Drivers set speed and direction with a thumb, on either side of the tiller head. Design the control that they touch; both sides use the same one, 600 a year.

It sits on the end of an 8 mm steel shaft that stands 30 mm out of the head's side. The shaft has a flat 3 mm from its axis along the last 28 mm, and an M4 thread in its end. It turns 30° each way against a centring spring. The handgrip's surface passes 24 mm from the shaft's axis, and the control must not touch it or the head. It is used with gloves, indoors, all day. It must not slip on the shaft or work loose, and a mechanic should be able to change it in a minute.

A gloved thumb needs something to push against, so this is a paddle rather than a round wheel: 44 mm long, about 37 mm across, with rounded corners. Its farthest point is 22.2 mm from the axis, which keeps it off the grip as it turns.

It is moulded in PC-ABS, tough and pleasant to touch. The body is a hollow cup 30 mm high with 2.5 mm walls, and it narrows by 4 mm a side towards the outer face, so it leaves the mould easily.

A boss inside has a D-shaped bore that takes the torque on the shaft's flat. The bore tapers from 8.56 mm at the mouth to about 8.1 mm at the bottom, so it slips on easily and ends up close. It is 27.5 mm deep, which holds the rim 2.5 mm off the head. One M4 screw through the outer face secures it, with a dry nylon locking patch on its thread. A plain screw would work loose, because the plastic under its head gives with time; the patch grips the shaft's thread even when the head no longer pulls. Liquid thread-lock won't do: it can crack PC-ABS. The patch wears each time the screw is turned out, so a new paddle gets a new screw.

CAD program (build123d, mm):

```python
"""Thumbwheel. z runs outward along the shaft's axis, from the rim at z = 0, which stands 2.5 off the head's side."""

import math
from build123d import *

CLEAR = {3: 3.4, 4: 4.5, 5: 5.5, 6: 6.6, 8: 9, 10: 11, 12: 13.5, 16: 17.5}  # ISO 273, medium
UP = (0, 0, 1)
SIDES = (-1, 1)
CUT, DRAFT = Mode.SUBTRACT, 1


def sin(degrees):
    return math.sin(math.radians(degrees))


def cos(degrees):
    return math.cos(math.radians(degrees))


def path(corners, closed=True):
    """Lines through corners (x, y) or (x, y, radius), with a tangent arc at each radius."""
    edges, ends = [], []
    for k, corner in enumerate(corners):
        here, radius = Vector(corner[:2]), corner[2] if len(corner) > 2 else 0
        if not radius:
            ends.append((here, None, here))
            continue
        back, on = ((Vector(corners[(k + step) % len(corners)][:2]) - here).normalized() for step in SIDES)
        half = back.get_angle(on) / 2
        reach = radius * cos(half) / sin(half)
        ends.append((here + back * reach, here + (back + on).normalized() * (radius / sin(half) - radius), here + on * reach))
    for k, (start, middle, end) in enumerate(ends):
        if middle is not None:
            edges.append(Edge.make_three_point_arc(start, middle, end))
        following = ends[(k + 1) % len(ends)][0]
        if (closed or k < len(ends) - 1) and (following - end).length > 1e-6:
            edges.append(Edge.make_line(end, following))
    return Wire(edges)


def blank(corners, holes=(), windows=(), on=Plane.XY):
    """A sketch: an outline less round holes (x, y, diameter) and windows."""
    def area(points):
        turn = sum(a[0] * b[1] - b[0] * a[1] for a, b in zip(points, [*points[1:], points[0]]))
        return Face(path(points if turn > 0 else points[::-1]))

    with BuildSketch(on) as sketch:
        add(area(corners))
        for window in windows:
            add(area(window), mode=CUT)
        for d in {hole[2] for hole in holes}:
            with Locations(*[hole[:2] for hole in holes if hole[2] == d]):
                Circle(d / 2, mode=CUT)
    return sketch.sketch


def inset(corners, by, closed=True):
    """The same corners with every side moved to its left, and the radii to suit."""
    moved = []
    for k, corner in enumerate(corners):
        here = Vector(corner[:2])
        come, go = (here - Vector(corners[k - 1][:2])).normalized(), (Vector(corners[(k + 1) % len(corners)][:2]) - here).normalized()
        if not closed:
            come, go = (go, go) if k == 0 else (come, come) if k == len(corners) - 1 else (come, go)
        spot = here + Vector(-come.Y - go.Y, come.X + go.X) * (by / (1 + come.dot(go)))
        radius = corner[2] if len(corner) > 2 else 0
        moved.append((spot.X, spot.Y, radius and radius - by * math.copysign(1, come.cross(go).Z)))
    return moved


def boss(d, length, *starts, way=UP, mode=Mode.ADD):
    add([Solid.make_cylinder(d / 2, length, Plane(Vector(start), z_dir=way)) for start in starts], mode=mode)


def drill(d, depth, *starts, way=UP):
    boss(d, depth, *starts, way=way, mode=CUT)


def drafted(d, length, *starts, way=UP, mode=Mode.ADD):
    """A moulded boss or well, which widens along its way."""
    add([Solid.make_cone(d / 2, d / 2 + length * sin(DRAFT), length, Plane(Vector(start), z_dir=way)) for start in starts], mode=mode)


def thumbwheel_body(wall):
    paddle = [(-22, -7, 8), (0, -21, 14), (22, -7, 8), (22, 7, 8), (0, 21, 14), (-22, 7, 8)]
    with BuildPart() as body:
        loft([blank(inset(paddle, wall)), blank(inset(paddle, wall + 4), on=Plane.XY.offset(30 - wall))])
        fillet(body.edges().group_by(Axis.Z)[-1], 3.5 - wall)
    return body.part


with BuildPart() as wheel:
    add(thumbwheel_body(0))
    add(thumbwheel_body(2.5), mode=CUT)
    drafted(12, 28, (0, 0))
    with BuildSketch():
        Circle(4.28)
        with Locations((0, 5.28)):
            Rectangle(10, 4, mode=CUT)
    extrude(amount=27.5, taper=0.5, mode=CUT)
    drill(CLEAR[4], 30, (0, 0))  # for a screw with a dry nylon locking patch; liquid thread-lock can crack PC-ABS

result = wheel.part
```
